- Lower shell of a mini servo; covers motor, sensor and wiring. 100,000 a year.
- Datum: centre of the rim, X toward the motor, depths downward.
- Cover above: outline 28 × 13.5 mm; its mounting flange, 41 × 13.5, lies on the rim. Airframe bay: 28.5 × 14, 21 deep.
- Deck: plugs into the rim, 25.9 × 11.4, 2 deep. Its central post, 3.7 across, ends at depth 8.5 with a pilot hole 5.7 deep for a 1.6 × 14 screw.
- Motor: X 6.4, 8 × 10 (along Y), rear face at depth 15. It must stay put if its bond fails. Tags and capacitor reach depth 17.35, within Y ±3.5.
- Sensor: X −6.5, 9 across; tags to depth 6.8.
- Lead boot through the −X wall, axis at depth 12: neck 7 × 4.2, flanges 8.2 × 5.6. It is fitted before this shell slides on. A tongue on the cover, 7.3 wide with vee edges, follows it down to depth 10.1.
- Outdoors, damp. No side actions in the tool.

The boot is already on the lead when this shell arrives, so the end wall has a slot 7.4 mm wide, open at the rim. The tool's core forms it without a side action. Grooves in its edges guide the tongue's vees.

I mould it in ABS with 0.6° of draft. Walls are 1.2 mm, thinned to 1.0 where the deck plugs in.

The floor is 1.5 mm because it carries the screw's pull out to the walls. A tube rises from it to meet the post at depth 8.5, so further tightening clamps tube against post and doesn't bow the floor. The head sits in a recess 3.3 across and 1.5 deep. From there the 14 mm screw reaches 5 mm into the post.

Two ribs stand 0.2 mm behind the motor to catch it if the bond lets go. They are 8.2 mm apart, which leaves tags and capacitor free between them.

As drawn, though, the capacitor lands first: the floor lies at depth 17.5, only 0.15 mm beyond it, so a loose motor knocks on its soldered legs before the ribs take over. The floor must get a pocket under the capacitor, 3 × 4.4 mm (along Y) and 0.3 deep, centred at X 9.9. That leaves 1.2 mm of floor and 0.45 mm of room, and the core forms it.

The model, in CadQuery:

```python
"""Case. The origin is the centre of the base's outer face, with Z upward; the rim is at Z = 19."""

import math

import cadquery as cq

WALL = 1.2
RIM_WALL = 1.0  # at the rebates that take the deck
DRAFT = 0.6  # degrees
LEAD_IN = 0.3
SLIP = 0.05  # a side, between pieces that locate each other
INNER_EDGE = 0.3
MOTOR_X = 6.4
LENGTH, WIDTH, SEAM = 28, 13.5, 19
CASE_CORNER, BASE_EDGE = 1.2, 0.9
FLOOR, ROOM_CORNER = 1.5, 0.6  # the floor takes the case screw's pull
RECESS_D, RECESS_DEPTH = 3.3, 1.5
DIMPLE_X, DIMPLE_D, DIMPLE_DEPTH, GATE_PIP_D = -6, 1.8, 0.3, 0.8
POST_JOINT = 10.5
REST_T, REST_GAP, REST_PLAY = 1, 8.2, 0.2  # two ribs behind the motor
SLOT_W = 7.4  # for the boot
VEE_W, VEE_H, VEE_INSET = 0.6, 0.4, 0.55  # the edges of the cover's tongue run in grooves of the slot
SKIRT = 2
CASE_CLEAR = 1.8
MOTOR_LENGTH = 15
BOOT_Z = 7
BOOT_NECK = (-1.05, 0, 7, 4.2)


def slot_outline(start, end, play=0.0):
    """The case's slot or the cover's tongue, with a vee along each edge; x runs inward from the end wall's outer face."""
    half = SLOT_W / 2 - play
    edge = [(start, half), (VEE_INSET - VEE_W / 2, half), (VEE_INSET, half + VEE_H), (VEE_INSET + VEE_W / 2, half), (end, half)]
    points = edge[::-1] + [(x, -y) for x, y in edge]
    return cq.Wire.makePolygon([cq.Vector(x, y, 0) for x, y in points], close=True)


def rounded_outline(length, width, corner):
    """A centred rectangle with rounded corners."""
    outline = cq.Workplane("XY").rect(length, width).val()
    return outline.fillet2D(corner, outline.Vertices())


def drafted(outline, depth):
    """The outline carried down from the rim by depth, narrowing with the draft."""
    foot = outline.offset2D(-depth * math.tan(math.radians(DRAFT)), "intersection")[0]
    solid = cq.Solid.makeLoft([outline, foot.translate(cq.Vector(0, 0, -depth))], True)
    return cq.Workplane(obj=solid.translate(cq.Vector(0, 0, SEAM)))


def rings(part, z, *diameters):
    """The circular edges of those diameters at height z."""
    circles = [edge for edge in part.edges("%CIRCLE").vals() if abs(edge.Center().z - z) < SLIP]
    return [edge for edge in circles if any(abs(2 * edge.radius() - d) < 2 * SLIP for d in diameters)]


def level(z, x=0.0):
    """A workplane at height z, centred on the axis at x."""
    return cq.Workplane("XY", origin=(x, 0, z))


def boot_slot():
    """The room in the case's end wall that boot and tongue slide down."""
    slot = drafted(slot_outline(-WALL / 2, 1.5 * WALL), SEAM - BOOT_Z + BOOT_NECK[3] / 2)
    return slot.translate((-LENGTH / 2, 0, 0))


case = drafted(rounded_outline(LENGTH, WIDTH, CASE_CORNER), SEAM)
case = case.faces("<Z").edges().fillet(BASE_EDGE)

room = drafted(rounded_outline(LENGTH - 2 * WALL, WIDTH - 2 * WALL, ROOM_CORNER), SEAM - FLOOR)
room = room.faces("<Z").edges().fillet(INNER_EDGE)
room = room.union(
    drafted(rounded_outline(LENGTH - 2 * RIM_WALL, WIDTH - 2 * RIM_WALL, ROOM_CORNER), SKIRT + 2 * SLIP)
)
case = case.cut(room)
case = case.newObject(case.faces(">Z").val().innerWires()[0].Edges()).chamfer(LEAD_IN)
case = case.cut(boot_slot())

# Boss and tube for the case screw
for r, top in ((RECESS_D / 2 + RIM_WALL, RECESS_DEPTH + WALL), (CASE_CLEAR / 2 + WALL, POST_JOINT)):
    case = case.union(level(FLOOR).circle(r).extrude(top - FLOOR, taper=DRAFT))
case = case.newObject(
    rings(case, FLOOR, RECESS_D + 2 * RIM_WALL) + rings(case, WALL + RECESS_DEPTH, CASE_CLEAR + 2 * WALL)
).fillet(INNER_EDGE)
case = case.cut(level(0).circle(RECESS_D / 2).extrude(RECESS_DEPTH, taper=DRAFT))
case = case.cut(level(RECESS_DEPTH).circle(CASE_CLEAR / 2).extrude(POST_JOINT - RECESS_DEPTH, taper=-DRAFT))

# Ribs behind the motor
rib_length = (WIDTH - WALL - REST_GAP) / 2
case = case.union(
    level(WALL / 2, MOTOR_X)
    .rarray(1, REST_GAP + rib_length, 1, 2)
    .rect(REST_T, rib_length)
    .extrude(SEAM - MOTOR_LENGTH - REST_PLAY - WALL / 2, taper=DRAFT)
)

# Dimple round the gate
case = case.cut(level(0, DIMPLE_X).circle(DIMPLE_D / 2).circle(GATE_PIP_D / 2).extrude(DIMPLE_DEPTH))

result = case
```
